Front body of an in-line geared servo motor: it bolts to the customer's machine and holds output shaft and gears. Positions run from the mounting face, positive toward the motor.

- Machine: 90 H7 bore, registering over 5 mm; four M8 screws on a 115 mm circle, entering 20 mm.
- Output bearing 30 × 62 × 16 from -7 to +9, held both ways; lip seal 28 × 45 × 7 from -17.5 to -10.5.
- Steel ring gear, 88.12 mm outside (h5: 0 to -0.015 mm), from 18 to 38. Two 4 mm pins lie in the joint at 43.5 mm radius, 15 and 195 degrees from a side's middle. It reacts 48 N m and must stay tight at 90 °C.
- Rear body: 98 mm square, meets at 38 over a 0.5 mm paper gasket; four M8 screws on the same circle enter 13 mm.
- Shaft load: 2,060 N radial at -41, 1,030 N axial; the shaft's rear bearing is centred at 43.5.
- 3,000 a year.

The radial load puts about 4.1 kN on the nose bearing, so its seat, the ring's bore and the pilot must be true to one another in a stiff body. At 3,000 a year a pressure die casting in A380 pays. It has 1 degree of draft and 0.6 mm of stock where it is turned.

The ring's bore is 88 H7. The 0.12 mm of interference falls by about 0.009 mm every 10 K, so even the loosest fit grips to about 100 °C. The pin grooves lie 15 degrees off the middle of a side, where the wall is thicker.

Eight ribs brace the bearing boss, and their ends stop the ring at 18. A shoulder and a circlip groove hold the bearing.

The M8 threads run right through the 38 mm, which takes 20 mm of screw from the front and 13 mm from behind. The corners are cored round 14 mm screw bosses to avoid thick metal.

The model, in CadQuery:

```python
"""Gear housing."""

from math import cos, hypot, radians, sin, tan
import cadquery as cq

LEAD = 0.5                      # lead-in chamfer
ROOT = -0.5                     # radius at the root of a turned shoulder
STOCK = 0.6                     # machining stock on pressure die castings
DRAFT = tan(radians(1))
BLEND = 0.8                     # radius of cast inside corners
POCKET_RIM, SCREW_BOSS_D, BOSS_WEB = 2.8, 14, 5     # what the cored flanges leave standing
HOUSED = 0.012                  # M7 bores for outer rings lie this much under
HOUSING_L = 38
B6206 = (30, 62, 16)
BORE_CLIP = {52: (55, 2, 2.15), 55: (58, 2, 2.15), 62: (65, 2, 2.15)}               # DIN 472
OUTPUT_SEAL = (28, 45, 7)
RING_D = 88
RING_AT = 18
DOWEL_D = 4
RING_PIN_R = 43.5
RING_PIN_ANGLES = (15, 195)
SQUARE, SQUARE_R = 98, 4
PILOT_D, PILOT_H, MOUNT_PCD = 90, 5, 115
NOSE_D, NOSE_H = 78, 15
BOSS_D, BOSS_H = 52, 18
SEAL_FLOOR, NOSE_BEARING_AT, NOSE_BOSS_END = -10.5, -7, 14
HOUSING_RIBS, RIB_T = 8, 3
HOUSING_BACK = [(140, HOUSING_L), (RING_D, HOUSING_L, LEAD), (RING_D, RING_AT, ROOT), (76, RING_AT)]
HOUSING_BORE = [(73, NOSE_BOSS_END), (B6206[1] - HOUSED, NOSE_BOSS_END, LEAD), (B6206[1] - HOUSED, NOSE_BEARING_AT, ROOT), (54, NOSE_BEARING_AT),
                (54, NOSE_BEARING_AT - 2, ROOT), (42, NOSE_BEARING_AT - 2), (42, SEAL_FLOOR - 1)]
HOUSING_GROOVE = (BORE_CLIP[62][0], NOSE_BEARING_AT + B6206[2], BORE_CLIP[62][2])       # diameter, from z, width
HOUSING_FRONT = [(PILOT_D - 2, -PILOT_H - 0.5), (PILOT_D, -PILOT_H + 0.5), (PILOT_D, 0, ROOT), (140, 0)]
HOUSING_SEAL = [(BOSS_D + 3, -BOSS_H), (OUTPUT_SEAL[1], -BOSS_H, LEAD), (OUTPUT_SEAL[1], SEAL_FLOOR, ROOT), (40, SEAL_FLOOR)]


def polar(r, angle):
    return r * cos(radians(angle)), r * sin(radians(angle))


def diagonals(pcd):
    return [polar(pcd / 2, 45 + 90 * k) for k in range(4)]


def turned(points):
    """The solid inside a closed turned outline of (diameter, z, chamfer or -radius), which starts at a sharp corner."""
    at = [cq.Vector(p[0] / 2, p[1]) for p in points]
    outline = cq.Workplane("XZ").moveTo(at[0].x, at[0].y)
    for k in range(1, len(points)):
        size = points[k][2] if len(points[k]) > 2 else 0
        if not size:
            outline = outline.lineTo(at[k].x, at[k].y)
            continue
        back, on = (at[k - 1] - at[k]).normalized(), (at[(k + 1) % len(at)] - at[k]).normalized()
        leg = size if size > 0 else -size / tan(back.getAngle(on) / 2)
        start, end = at[k] + back * leg, at[k] + on * leg
        outline = outline.lineTo(start.x, start.y)
        if size > 0:
            outline = outline.lineTo(end.x, end.y)
        else:
            outline = outline.tangentArcPoint((end.x, end.y), relative=False)
    return outline.close().revolve(360, (0, 0, 0), (0, 1, 0))


def beyond(points, way):
    """All that lies on one side (way = 1 or -1 in z) of an open outline."""
    far = way * (max(way * p[1] for p in points) + 30)
    return turned([*points, (points[-1][0], far), (points[0][0], far)])


def groove(size, skin):
    """A groove (diameter, from z, width) in a round face of diameter skin."""
    d, z, width = size
    out = skin + (skin - d)
    return turned([(d, z), (d, z + width), (out, z + width), (out, z)])


def rounded(length, width, radius):
    return cq.Sketch().rect(length, width).vertices().fillet(radius).reset()


def rib(r0, r1, z0, z1, thickness=RIB_T):
    """A radial rib along +X, standing from z0 to z1, with draft."""
    top = thickness / 2
    foot = top + 2 * DRAFT * abs(z1 - z0)
    return (
        cq.Workplane("YZ", origin=(r0, 0, 0))
        .polyline([(-foot, z0), (foot, z0), (top, z1), (-top, z1)]).close()
        .extrude(r1 - r0)
    )


RING_PINS = [polar(RING_PIN_R, a) for a in RING_PIN_ANGLES]


def corner_cores(side, pcd, inner, z0, z1, rim=POCKET_RIM, web=BOSS_WEB):
    """Core out a square flange from z0 to z1, between its rim, the radius inner and the screws' bosses with their webs."""
    corner = 1.5
    boss_at = pcd / 2 + SCREW_BOSS_D / 2
    pockets = cq.Sketch().rect(side - 2 * rim, side - 2 * rim).circle(inner, mode="s")
    for angle in (45, 135):
        pockets = (
            pockets.push([polar(boss_at, angle), polar(-boss_at, angle)])
            .slot(SCREW_BOSS_D, SCREW_BOSS_D, angle, mode="s")
            .reset()
            .rect(pcd, web, angle, mode="s")
        )
    cores = []
    for face in pockets.reset().faces().vals():
        middle = face.outerWire().offset2D(-corner)[0]
        mouth = middle.offset2D(corner)[0].translate(cq.Vector(0, 0, z0))
        floor = middle.offset2D(corner - 0.15 - DRAFT * abs(z1 - z0))[0].translate(cq.Vector(0, 0, z1))
        core = cq.Workplane(obj=cq.Solid.makeLoft([mouth, floor], True))
        cores.append(core.edges("<Z").fillet(0.6).val())
    return cq.Compound.makeCompound(cores)


def at_rib_foot(edge):
    """Whether an edge runs where a rib's flank meets the pocket round the bearing boss."""
    middle = edge.Center()
    return (edge.geomType() not in ("LINE", "CIRCLE")
            and 34 < hypot(middle.x, middle.y) < 45 and -2 < middle.z < NOSE_BOSS_END)


def housing_casting():
    back, narrow = HOUSING_L + STOCK, SQUARE - 2 * DRAFT * HOUSING_L
    casting = (
        cq.Workplane("XY", origin=(0, 0, -STOCK))
        .placeSketch(rounded(narrow, narrow, SQUARE_R),
                     rounded(SQUARE, SQUARE, SQUARE_R).moved(cq.Location(cq.Vector(0, 0, back + STOCK))))
        .loft(ruled=True)
        .edges("<Z").fillet(2)
    )
    casting = casting.union(turned([
        (0, -BOSS_H - STOCK), (BOSS_D, -BOSS_H - STOCK), (BOSS_D + 0.4, -NOSE_H, -1), (NOSE_D - 0.6, -NOSE_H, -1.5), (NOSE_D, -PILOT_H, -1.5),
        (PILOT_D + 1, -PILOT_H), (PILOT_D + 1.2, -STOCK, -0.6), (PILOT_D + 2.5, -STOCK), (PILOT_D + 2.5, 0), (0, 0)]))
    # ring seat, the pocket round the bearing boss, bearing and seal bores
    casting = casting.cut(turned([
        (0, back), (RING_D - 0.8, back), (RING_D - 2.2, 2, -2), (72, -1, -1.5), (71, NOSE_BOSS_END + STOCK), (61.2, NOSE_BOSS_END + STOCK),
        (60.2, NOSE_BEARING_AT + STOCK, -0.6), (53.2, NOSE_BEARING_AT + STOCK), (53, NOSE_BEARING_AT - 1.5, -0.6), (41, NOSE_BEARING_AT - 1.5),
        (40.6, SEAL_FLOOR - STOCK), (43.4, SEAL_FLOOR - STOCK, -0.6), (44, -BOSS_H - STOCK), (0, -BOSS_H - STOCK)]))
    # a ring recess keeps the nose thin
    casting = casting.cut(turned([
        (BOSS_D + 3, -NOSE_H), (BOSS_D + 3.6, -NOSE_H + 3.5, -1), (NOSE_D - 9, -NOSE_H + 3.5, -1), (NOSE_D - 8.4, -NOSE_H)]))
    # the ring gear stops on the ribs' outer ends
    web = rib(34, 45, -2, RING_AT + STOCK).val()
    ribs = cq.Workplane().polarArray(0, 0, 360, HOUSING_RIBS).eachpoint(lambda at: web.moved(at))
    casting = casting.union(ribs).edges().filter(at_rib_foot).fillet(BLEND)
    casting = casting.cut(turned([
        (0, NOSE_BOSS_END + STOCK), (77.6, NOSE_BOSS_END + STOCK, -BLEND), (78, RING_AT + 1), (0, RING_AT + 1)]))
    return casting.cut(corner_cores(SQUARE, MOUNT_PCD, RING_D / 2 + 2.5, back, 4))


housing = housing_casting()
for outline, way in ((HOUSING_BACK, 1), (HOUSING_BORE + [(0, SEAL_FLOOR - 1)], 1), (HOUSING_FRONT, -1), (HOUSING_SEAL, -1)):
    housing = housing.cut(beyond(outline, way))
housing = housing.cut(groove(HOUSING_GROOVE, B6206[1]))
# M8 right through: the machine's screws from the front, the rear body's from the back
housing = (
    housing.copyWorkplane(cq.Workplane("XY", origin=(0, 0, HOUSING_L)))
    .pushPoints(diagonals(MOUNT_PCD)).hole(8)
    .pushPoints(RING_PINS).circle(DOWEL_D / 2).cutBlind(RING_AT - HOUSING_L)
)

result = housing
```
